Side plate of a robot's head: it carries one side of the arm's first joint. One a year. Millimetres; x forward from the swivel axis, z from the floor. The outer face is 98 from the middle, the inner 88.

- Joint at (266, 1148): bearing 52 outside, which slides in; cap 74 across on the outer face, three M3 at radius 32.5, at 0, 100 and 260°; 6 mm stop pin at radius 32, 180°.
- Winch box wall, outside, up to z 1082: M6 at x ±23, ±69, z 1064; 6 mm pins at ±52, z 1036.
- Cross bar, inside: M6 at x 11, 39; pins at −1, 51; z 1052.
- Top plate, inside, 8 thick, sloping 2.9° down to the front: M4 at (−23, 1195), (80, 1189), (183, 1184).
- Two 4 mm rods end inside, at (81, 1085) and (−72, 1096).

Ropes pull this side of the joint back towards the bar with 6.8 kN.

All the interfaces lie in two parallel faces 10 mm apart, so the cheek is milled from 6061 plate, drilled, bored and tapped on the same machine, since one a year doesn't pay for a jig, and anodised.

The outline wraps the joint in a 44 mm radius, then runs back along the top plate's slope and down to the lap with the box. A triangular window lightens the neck. It leaves about 29 mm of metal above and 33 mm below. Less a screw hole, that is some 570 mm², so 6.8 kN gives a mean of about 12 MPa.

The bearing's bore is 52 mm with a 0.5 mm lead-in, since the bearing slides in with its cap. The box's screws find threads here. Screws for the bar and top plate are countersunk from outside, so their heads stay flush. The stop pin and the box's pins are pressed in; the bar's pins have 0.02 mm of slip, so the cheek comes off. The rods end in blind holes 4 mm deep and can't fall out.

The part in build123d (millimetres):

```python
"""Near cheek. Its x and y are the robot's x and z, its top face is the outer one."""

import math
from build123d import *

CLEAR = {3: 3.4, 4: 4.5, 5: 5.5, 6: 6.6, 8: 9, 16: 17.5}
SINK = 2.24  # countersink over screw diameter, ISO 10642
LEAD = 0.5  # lead-in chamfer
PIN_PRESS = 0.02
PIN_SLIP = 0.02  # on the hole of a piece that comes off its pins
DOWEL_D = 6
ROWS, COLUMN_X = (935, 835, 735, 635), 52
LAP_SCREWS = [(x, 1064) for x in (-69, -23, 23, 69)]
LAP_DOWELS = [(x, 1036) for x in (-52, 52)]
DRUM_R = 30
SHOULDER = (266, 1148)
CHEEK_T, NOSE_R = 10, 44
CHEEK_CORNER = (-50, 1208)
CHEEK_FOOT = ((-102, 1025), (50, 1025), (80, 998), (116, 998))
CHEEK_WINDOW = ((100, 1171), (194, 1167), (192, 1072))
TOP_PLATE_T = 8
TOP_PLATE_START = 8
TOP_PLATE_SUNK = 8
TOP_SCREWS = (20, 123, 226)
GUIDE_R = 25
GUIDE_Z = 1070
GUIDE_KEEPERS = (150, 120)
BEAM_H = 16
BAR_X = GUIDE_R
BAR_T = 20
BAR_SCREWS = (-14, 14)
BAR_DOWELS = (-26, 26)
BAR_Z = GUIDE_Z - BEAM_H / 2 - BAR_T
SIZE = {1: "Shoulder", 2: "Large", 3: "Medium", 4: "Medium", 5: "Small", 6: "Small", 7: "Small"}
CAP_R = {"Shoulder": 37, "Large": 37, "Medium": 33, "Small": 27}
PIN_R = {"Shoulder": 32, "Large": 31, "Medium": 27, "Small": 22}  # circle of the stop pin
PIN_D = {"Shoulder": 6, "Large": 6, "Medium": 6, "Small": 5}
PIVOT_D = {"Shoulder": 52, "Large": 47, "Medium": 42, "Small": 35}
PULLEY_RIM = 3
KEEPER_D = 4
KEEPER_GAP = 0.5
KEEPER_SEAT = 4
KEEPER_PLAY = 0.1
CAP_EDGE = 4.5
CAP_SCREW_ANGLES = (0, 100, 260)
DRIVES_AT = [(x, z) for z in ROWS for x in (COLUMN_X, -COLUMN_X)]  # tendon pairs 1 to 8


def polar(r, angle, centre=(0, 0)):
    return (centre[0] + r * math.cos(math.radians(angle)), centre[1] + r * math.sin(math.radians(angle)))


def heading(a, ra, b, rb):
    """The direction of the tangent from circle a to circle b; a positive radius lies to the right of it."""
    return math.degrees(math.atan2(b[1] - a[1], b[0] - a[0]) + math.asin((rb - ra) / math.dist(a, b)))


def rounded(points, radius):
    with BuildSketch() as sketch:
        Polygon(*points, align=None)
        fillet(sketch.vertices(), radius)
    return sketch.sketch


def holes(points, z, d, depth=None, sink=0, way=-1):
    """Holes from the face at z, downward or (way = 1) upward; sink is the diameter of a 90 degree countersink."""
    with Locations(*[Location((x, y, z), (0 if way < 0 else 180, 0, 0)) for x, y in points]):
        if sink:
            CounterSinkHole(d / 2, sink / 2, depth, 90)
        else:
            Hole(d / 2, depth)


def blind(places, d, depth):
    """Blind plain holes, each a point and the way that it goes in."""
    with Locations(*[Plane(at, z_dir=way).location for at, way in places]):
        Cylinder(d / 2, depth, align=UP, mode=Mode.SUBTRACT)


def on_face(points, z, way=-1):
    return [((x, y, z), (0, 0, way)) for x, y in points]


UP = (Align.CENTER, Align.CENTER, Align.MIN)
TOP_SLOPE = heading(CHEEK_CORNER, 0, SHOULDER, NOSE_R)
TOP_PLATE_AT = polar(TOP_PLATE_SUNK + TOP_PLATE_T, TOP_SLOPE - 90, polar(TOP_PLATE_START, TOP_SLOPE, CHEEK_CORNER))
CHEEK_TOP_SCREWS = [polar(TOP_PLATE_T / 2, TOP_SLOPE + 90, polar(x, TOP_SLOPE, TOP_PLATE_AT)) for x in TOP_SCREWS]
CHEEK_BAR_SCREWS, CHEEK_BAR_DOWELS = [[(BAR_X + x, BAR_Z + BAR_T / 2) for x in xs] for xs in (BAR_SCREWS, BAR_DOWELS)]


def cap_screws(k, centre=(0, 0)):
    return [polar(CAP_R[SIZE[k]] - CAP_EDGE, a, centre) for a in CAP_SCREW_ANGLES]


def cut_pivot(k, centre, t):
    """The outer half of joint k in a plate: the bearing's H7 bore, the stop pin's hole and the cap's tapped holes"""
    size = SIZE[k]
    holes([centre], t, PIVOT_D[size], sink=PIVOT_D[size] + 2 * LEAD)
    holes([polar(PIN_R[size], 180, centre)], t, PIN_D[size] - PIN_PRESS)
    holes(cap_screws(k, centre), t, 3)


def guide_x(j):
    """The guide pulleys stand straight above the outer sides of their drums."""
    return math.copysign(COLUMN_X + DRUM_R, DRIVES_AT[j - 1][0]) + GUIDE_R


def keeper_radius(rope_r):
    return rope_r + PULLEY_RIM + KEEPER_GAP + KEEPER_D / 2


CHEEK_KEEPERS = [polar(keeper_radius(GUIDE_R), angle, (guide_x(j), GUIDE_Z)) for j, angle in enumerate(GUIDE_KEEPERS, 1)]


def cheek_outline():
    top = polar(NOSE_R, TOP_SLOPE + 90, SHOULDER)
    chin = polar(NOSE_R, heading(CHEEK_FOOT[-1], 0, SHOULDER, -NOSE_R) - 90, SHOULDER)
    with BuildSketch() as sketch:
        with BuildLine():
            Polyline(top, CHEEK_CORNER, *CHEEK_FOOT, chin)
            ThreePointArc(chin, polar(NOSE_R, 0, SHOULDER), top)
        make_face()
        fillet(sketch.vertices().filter_by(lambda v: v.X < CHEEK_FOOT[-1][0] + 1), 12)
    return sketch.sketch


def cheek_window():
    return rounded(CHEEK_WINDOW, 8)


with BuildPart() as part:
    extrude(cheek_outline(), CHEEK_T, dir=(0, 0, 1))
    extrude(cheek_window(), CHEEK_T, dir=(0, 0, 1), mode=Mode.SUBTRACT)
    cut_pivot(1, SHOULDER, CHEEK_T)
    holes(LAP_SCREWS, CHEEK_T, 6)
    holes(LAP_DOWELS, CHEEK_T, DOWEL_D - PIN_PRESS)
    holes(CHEEK_BAR_DOWELS, CHEEK_T, DOWEL_D + PIN_SLIP)
    blind(on_face(CHEEK_KEEPERS, 0, 1), KEEPER_D + KEEPER_PLAY, KEEPER_SEAT)
    holes(CHEEK_TOP_SCREWS, CHEEK_T, CLEAR[4], sink=4 * SINK)
    holes(CHEEK_BAR_SCREWS, CHEEK_T, CLEAR[6], sink=6 * SINK)

result = part.part
```
